The filler lid of a 40 L spray tank needs a seal against slopping pesticide. The lid is plastic, held by a hinge behind and one catch in front, so the seal may push with no more than about 120 N in all or the corners will lift.

All sizes are centred on the filler. The neck's rim is flat out to 204 x 100 mm; a strainer's flange covers it inside 186 x 82 mm. The shut lid leaves 5.8 mm above the rim. Under the lid, two ribs 3 mm high form a groove that should grip the seal without glue: its outer wall measures 198.6 x 94.6 mm with 15.3 mm corners, its inner wall 191.4 x 87.4 mm with 11.7 mm corners.

The lid is opened at every filling, dozens of times a day. Yearly need: 300.

The push is the tight limit, so I choose a soft closed-cell EPDM sponge instead of solid rubber, which would need far more force to follow a moulded lid. Open cells would soak up the pesticide and let it through.

The groove is 3.6 mm wide. A strip 4 mm wide is pinched 0.2 mm on each side and stays in without glue. That makes the ring 199 x 95 mm outside and 191 x 87 inside, 2.5 mm clear of the strainer's flange and 2.5 mm inside the edge of the flat rim.

It is 8 mm thick and squeezed to 5.8, or 27.5 %. That leaves travel for a lid that bows between its hinge and its catch. The ring is about 550 mm long, so 100 N over 550 x 4 mm² is 0.045 MPa; the sponge's grade is chosen for that pressure at this squeeze.

A flat ring of constant thickness is cut from sheet by water jet, in one piece, so there is no joint to leak. A steel-rule die would squash the sponge as it cuts and leave hollow sides; on a strip 8 mm thick and only 4 mm wide, that would spoil the 0.2 mm pinch.

CAD program (build123d, mm):

```python
"""Lid gasket."""

import math
from functools import cache
from build123d import *

NECK = (216, 112)
NECK_R = 24
GASKET_T, GASKET = 8, (-8.5, -12.5)           # soft EPDM sponge, squeezed to 5.8 by about 100 N; its edges, from the neck's outline
CUT = Mode.SUBTRACT


def sin(a): return math.sin(math.radians(a))


def tan(a): return math.tan(math.radians(a))


def mirrored(half): return list(half) + [(-p[0], *p[1:]) for p in reversed(half) if p[0]]


def corners(points, r=0):
    """Each corner of a polygon as the start, middle and end of its rounding. A third number is that corner's radius; r rounds the others."""
    out = []
    for a, b, c in zip(points[-1:] + points[:-1], points, points[1:] + points[:1]):
        corner, radius = Vector(b[:2]), b[2] if len(b) > 2 else r
        u, v = (Vector(a[:2]) - corner).normalized(), (Vector(c[:2]) - corner).normalized()
        half = u.get_angle(v) / 2
        round_it = radius and half < 89.9
        out.append([corner + u * (radius / tan(half)), corner + (u + v).normalized() * (radius / sin(half) - radius), corner + v * (radius / tan(half))] if round_it else [corner])
    return out


def outline(points, plane=Plane.XY, r=0):
    """A closed sketch through the points, on the plane."""
    turns = corners(points, r)
    edges = [e for a, b in zip(turns, turns[1:] + turns[:1]) for e in ([Edge.make_three_point_arc(*a)] if a[1:] else []) + [Edge.make_line(a[-1], b[0])]]
    face = Face(Wire(edges))
    return plane * (face if face.normal_at().Z > 0 else -face)


def rounded(size, r, z, y=0, grow=0):
    """A level rectangle with round corners."""
    w, h = size[0] / 2 + grow, size[1] / 2 + grow
    return outline(mirrored([(w, y - h), (w, y + h)]), Plane.XY.offset(z), r + grow)


@cache
def make_lid_gasket():
    with BuildPart() as p:
        extrude(rounded(NECK, NECK_R, 0, 0, GASKET[0]), GASKET_T)
        extrude(rounded(NECK, NECK_R, 0, 0, GASKET[1]), GASKET_T, mode=CUT)
    return p.part


result = make_lid_gasket()
```
